- Inboard half of the joint at which a spraying drone's arm swings sideways for transport.
- Datum: x outward on the tube's axis, z up; hinge at (0, 24), lock at (0, −24), both vertical.
- Tube 30 x 28 mm ends at x −18, with a 3.4 mm hole in its −y wall at x −36. Removable with hand tools.
- The other half butts at x −6 with a nose 30.6 wide. Its hinge lug is 18 thick over its friction faces; its latch passes with its top at z −7. When the arm is folded, the lug's heel stops flat against this half at x −12.
- Hinge pin: 8 mm shank below, 12 mm neck above, and a flange with a flat 6.4 inboard of its axis. It squeezes the lug with 1.8 kN.
- Lock plunger: 10 mm, with a 6 mm stalk upward and a 9.2 mm spring.
- A 12 mm lead conduit bends through the middle. The leads' plug, 17.5 mm across corners, passes there when the arm is fitted or removed.
- 132 N thrust, 320 mm outboard.
- Outdoors; 600 a year.

Thrust bends the joint with 132 N × 320 mm = 42 N m, and one of the lug's friction faces rubs on an ear. 7075, milled from solid and hard anodised, suits both.

The slot for the lug is 18.6 mm high, so the lug enters freely. The pin's neck slides in the upper ear and presses the lug on the lower one, 8 mm thick, so the slot's tolerance doesn't change the brake. A step in the upper ear faces the pin's flat and keeps it from turning.

The lock's ear ends 0.3 mm above the latch. The plunger slides in a bore 14.7 mm long, with the spring's pocket above.

The tube sits 30 mm deep in a 30.04 mm bore with a wall of 2 to 2.5 mm. A 3 mm slit with an M4 screw across it grips the tube, and an M3 screw in the tube's hole keys it. Nothing crosses the bore. The conduit's way is 24 mm wide, and its mouth is rounded where the conduit bends.

CAD program (build123d, mm):

```python
"""Fold fork."""

import math
from build123d import *

CLEARANCE = {3: 3.4, 4: 4.5, 5: 5.5, 6: 6.6}
TUBE_D = 30
CLAMP_PLAY = 0.04
FOLD_HALF, FOLD_D, FOLD_HEIGHT, FOLD_SEAT, FOLD_BORE, BELL_MOUTH = 48, 35, 34, 12, 24, 2
PINCH_X, PINCH_Z, PINCH_LENGTH, PINCH_WIDTH, PINCH_BOTTOM, SLIT, SLIT_END = 40, -22.6, 16, 15, -27, 3, 20
FOLD_KEY_X, KEY_RIB_Y, KEY_RIB = 36, 20, 7
FOLD_FACE, FOLD_BACK, EAR_Y, EAR_R, EAR_PLAY = -6, -17, 24, 8, 0.6
TONGUE_T = 16
TONGUE_FLOOR = -12
SLOT_CORNER = 2.6
LUG_FILLET = 5.5
FOLD_PIN_D = 8
PIN_NECK_D = 12
FRICTION_WASHER, EAR_STEP_X, EAR_TOP = (15, 8.2, 1), -6.5, 14.5  # the step on the upper ear keeps the pin from turning
EAR_FACE = TONGUE_T / 2 + FRICTION_WASHER[2]
LATCH_TOP = -7
LATCH_PLAY = 0.3
LATCH_CORNER = 5
BUTTON_D = 10
LOCK_GUIDE = 8
LOCK_CEILING = 15
STALK_D = 6
SPRING_POCKET = 9.8
UP = (Align.CENTER, Align.CENTER, Align.MIN)
DOWN = (Align.CENTER, Align.CENTER, Align.MAX)


def polar(radius, angle):
    return radius * math.cos(math.radians(angle)), radius * math.sin(math.radians(angle))


def tangent(radius, x, y):
    """Where a line from (x, y) touches a circle round the origin, counter-clockwise of that point."""
    return polar(radius, math.degrees(math.atan2(y, x) + math.acos(radius / math.hypot(x, y))))


def aim(at, way):
    """A place whose z points along way."""
    return Location(Plane(origin=at, z_dir=way))


def sleeve_section(x, corner=LUG_FILLET):
    """The fold's tube clamp, with a rib for its key screw and a lug for its pinch screw."""
    flank = tangent(FOLD_D / 2, -KEY_RIB_Y, -KEY_RIB / 2)
    with BuildSketch(Plane.YZ.offset(x)) as section:
        Circle(FOLD_D / 2)
        Rectangle(2 * FOLD_D, FOLD_HEIGHT, mode=Mode.INTERSECT)
        Polygon((flank[0], -flank[1]), (-KEY_RIB_Y, KEY_RIB / 2), (-KEY_RIB_Y, -KEY_RIB / 2), flank, align=None)
        Rectangle(PINCH_WIDTH, -PINCH_BOTTOM, align=(Align.CENTER, Align.MAX))
        fillet([v for v in section.vertices() if abs(abs(v.X) - PINCH_WIDTH / 2) < 0.01 and v.Y > PINCH_BOTTOM], corner)
    return section.sketch


def fold_sleeve(way, root):
    """The slit clamp from its mouth at way * FOLD_HALF to its root. The pinch screw grips the tube; the key screw stands in a hole in its wall."""
    with BuildPart() as sleeve:
        extrude(sleeve_section(root), amount=way * FOLD_HALF - root)
        with Locations((way * (FOLD_HALF - PINCH_LENGTH) / 2, 0, -FOLD_HEIGHT / 2)):
            Box(FOLD_HALF - PINCH_LENGTH, FOLD_D, FOLD_D, align=DOWN, mode=Mode.SUBTRACT)
        with BuildSketch():
            with Locations((way * FOLD_HALF, 0)):
                SlotOverall(2 * (FOLD_HALF - SLIT_END), SLIT)
        extrude(amount=PINCH_BOTTOM, mode=Mode.SUBTRACT)
        for x, z, side, d in ((PINCH_X, PINCH_Z, -1, CLEARANCE[4]), (PINCH_X, PINCH_Z, 1, 4), (FOLD_KEY_X, 0, -1, 3)):
            with Locations(aim((way * x, 0, z), (0, side, 0))):
                Cylinder(d / 2, FOLD_D, align=UP, mode=Mode.SUBTRACT)
    return sleeve.part


def socket_section(mouth, seat):
    """Half section of the tube's seat with its lead-in, and of the way for the conduit behind it, rounded where that bends."""
    r, bore, way = (TUBE_D + CLAMP_PLAY) / 2, FOLD_BORE / 2, math.copysign(1, seat - mouth)
    centre = (FOLD_FACE - way * BELL_MOUTH, bore + BELL_MOUTH)
    with BuildSketch() as section:
        Polygon((mouth, 0), (mouth, r + 0.5), (mouth + way / 2, r), (seat, r), (seat, bore), (centre[0], bore), centre, (FOLD_FACE, centre[1]), (FOLD_FACE, 0), align=None)
        with Locations(centre):
            Circle(BELL_MOUTH, mode=Mode.SUBTRACT)
    return section.sketch


def fork_outline():
    """The fork's head from above, with the ears round hinge and lock."""
    with BuildSketch() as outline:
        with Locations((FOLD_BACK, 0)):
            Rectangle(-FOLD_BACK, 2 * (EAR_Y + EAR_R), align=(Align.MIN, Align.CENTER))
        chamfer(outline.vertices().group_by(Axis.X)[0], 1)
        with Locations((0, EAR_Y), (0, -EAR_Y)):
            Circle(EAR_R)
    return outline.sketch


with BuildPart() as fork:
    extrude(fork_outline(), amount=FOLD_HEIGHT / 2, both=True)
    add(fold_sleeve(-1, FOLD_BACK))
    with BuildSketch(Plane.YZ.offset(FOLD_FACE)):
        Rectangle(2 * (EAR_Y - EAR_R), 2 * FOLD_HEIGHT)
    extrude(amount=2 * EAR_R, mode=Mode.SUBTRACT)
    with BuildSketch(Plane.YZ.offset(TONGUE_FLOOR)):  # slot for the hinge lug
        with Locations((EAR_Y - EAR_R - SLOT_CORNER, EAR_PLAY / 2)):
            RectangleRounded(EAR_Y, 2 * EAR_FACE + EAR_PLAY, SLOT_CORNER, align=(Align.MIN, Align.CENTER))
    extrude(amount=3 * EAR_R, mode=Mode.SUBTRACT)
    with BuildSketch(Plane.XY.offset(EAR_TOP)):  # step for the pin's flange
        with Locations((EAR_STEP_X, EAR_Y - EAR_R - SLOT_CORNER)):
            RectangleRounded(EAR_Y, EAR_Y, SLOT_CORNER, align=Align.MIN)
    extrude(amount=EAR_R, mode=Mode.SUBTRACT)
    with BuildSketch(Plane.XY.offset(LATCH_TOP + LATCH_PLAY)):  # step under which the latch passes
        with Locations((FOLD_BACK - LATCH_CORNER, EAR_R - EAR_Y)):
            RectangleRounded(FOLD_HALF, EAR_Y, LATCH_CORNER, align=(Align.MIN, Align.MAX))
    extrude(amount=-FOLD_HEIGHT, mode=Mode.SUBTRACT)
    revolve(socket_section(-FOLD_HALF, FOLD_FACE - FOLD_SEAT), Axis.X, mode=Mode.SUBTRACT)
    with Locations((0, EAR_Y, 0)):
        Cylinder(PIN_NECK_D / 2, FOLD_HEIGHT, align=UP, mode=Mode.SUBTRACT)
    for y, d, top in ((EAR_Y, FOLD_PIN_D, 0), (-EAR_Y, STALK_D + 0.2, FOLD_HEIGHT / 2), (-EAR_Y, SPRING_POCKET, LOCK_CEILING), (-EAR_Y, BUTTON_D, LOCK_GUIDE)):
        with Locations((0, y, top)):
            Cylinder(d / 2, FOLD_HEIGHT, align=DOWN, mode=Mode.SUBTRACT)

result = fork.part
```
